- Soft foot for a 4.2 kg bench tool that stands on six legs; 900 a year.
- It must keep the tool from sliding when a hand pushes with 15 N, and even out small differences between the legs.
- Datum: the leg's lower face. The leg has a round recess 2 mm deep, with an Ø18 mm lip at the mouth and an Ø18.6 mm groove behind it.
- The recess's floor opens into a Ø10 mm hole with an M5 screw head, which should stay within reach of a hex key.
- The bench must be 2 mm below the leg.
- Load on one pad: up to 80 N.
- Clean room: no marks on the bench, no glue, wiped with isopropanol and water.

Grip on the bench and some give call for an elastomer. Polyurethane wears well and leaves few marks. A flat ring of one thickness can be cut from strip on a steel-rule die, which is cheap enough for 900 a year.

The thickness is 4 mm: 2 mm in the recess and 2 mm below the leg. At 19 mm the ring is larger than both the 18 mm lip and the 18.6 mm groove, so it is squeezed in and the lip holds it without glue.

The 10 mm bore matches the hole above it, so a hex key reaches the screw with the pad in place. The ring's area is 205 mm², and 80 N gives 0.4 MPa, a light load for polyurethane. Friction on the actual bench has to be tried.

The model, in CadQuery:

```python
"""Pad. z = 0 is the bench; the leg's lower face is at z = 2."""

import cadquery as cq

PAD_D = 19
PAD_BORE = 10
PAD_T = 4

result = (
    cq.Workplane("XY")
    .circle(PAD_D / 2)
    .circle(PAD_BORE / 2)
    .extrude(PAD_T)
)
```
